Rebounding steel grit would wear through the 2 mm stainless side walls of a small blast chamber, so the rear part of each wall needs a covering that a workshop can renew. In mm from the foot of an upright joint with the front covering, rearward/up, the inner faces around this area run through 0/0, 71/0, 134/109 and 0/186.4, with an inside bend radius of 3 at 134/109. A suction tube stands 6 mm off the wall, and the piece must enter from below through an opening of 202 × 142 mm. There are two walls per chamber and 100 chambers a year.

Grit bounces off soft rubber and cuts hard sheet, so the liner is natural wear rubber, bonded to the wall. It is 4 mm thick, which leaves 2 mm to the suction tube.

It stops 1 mm short of the back and roof faces. That gap takes up welding errors and lets the sheet lie flat. The corner in the fold is rounded to 3 mm to match the bend, and the ridge corner to 1 mm. Along the upright joint the edge is straight, to butt against the front covering.

The outline is about 132 mm wide and 185 mm high. Held crosswise, it passes up through the 202 mm side of the opening and is then swung onto the wall.

It is laser-cut from sheet, which needs no tool at 200 a year. Both faces are alike, so one shape turned over fits either wall.

The model, in OpenSCAD:

```openscad
// Rear side liner.
//
// It lies flat, with x rearward and y up; the foot of the upright joint is at x = -309.13, y = 52.

$fn = 96;

SLOPE = 30;  // the roof's fall to the front in degrees
SLOPE_Z = 436.5;  // the height at x = 0 of a plane parallel to it
NOZZLE_AT = [-197, 221];
NOZZLE_RAKE = 60;

SHEET_T = 3;
WALL_T = 2;
TRAY_TOP = 52;
MOUTH_Y = -38;
BACK_Z = -52;
ROOF_Z = -15;
BACK_FOOT = (TRAY_TOP - NOZZLE_AT[1] - BACK_Z * cos(NOZZLE_RAKE)) / sin(NOZZLE_RAKE);

// A point of the nozzle's sweep as (rearward, up), which are the liner's x and y;
// y is square to the back's upper face, z to its lower one.
function seen(y, z) = NOZZLE_AT + [
    y * cos(NOZZLE_RAKE) - z * sin(NOZZLE_RAKE),
    y * sin(NOZZLE_RAKE) + z * cos(NOZZLE_RAKE)
];

// The height of a (rearward, up) point square off the roof's slope.
function off_slope(p) = (p[1] - SLOPE_Z) * cos(SLOPE) - p[0] * sin(SLOPE);

// The z on the sweep at which this y lies so deep under the roof's top.
function under_roof(y, depth) =
    (ROOF_Z - depth - off_slope(seen(y, 0))) / cos(NOZZLE_RAKE - SLOPE);

LINER_T = 4;
LINER_GAP = 1;
LINER_MOUTH = MOUTH_Y - SHEET_T - LINER_GAP;
LINER_BACK = BACK_Z + SHEET_T + LINER_GAP;
RIDGE = seen(LINER_MOUTH, under_roof(LINER_MOUTH, WALL_T + LINER_GAP));
MOUTH_R = 3;
RIDGE_R = 1;

module rear_side_liner() {
    mouth_centre = seen(LINER_MOUTH - MOUTH_R, LINER_BACK + MOUTH_R);
    ridge_centre = RIDGE + RIDGE_R * [1, -1 / tan(NOZZLE_RAKE / 2)];

    hull() {
        polygon([
            [RIDGE[0], TRAY_TOP],
            seen(BACK_FOOT - (LINER_BACK - BACK_Z) / tan(NOZZLE_RAKE), LINER_BACK),
            mouth_centre,
            ridge_centre
        ]);
        translate(mouth_centre) circle(MOUTH_R);
        translate(ridge_centre) circle(RIDGE_R);
    }
}

linear_extrude(LINER_T) rear_side_liner();
```
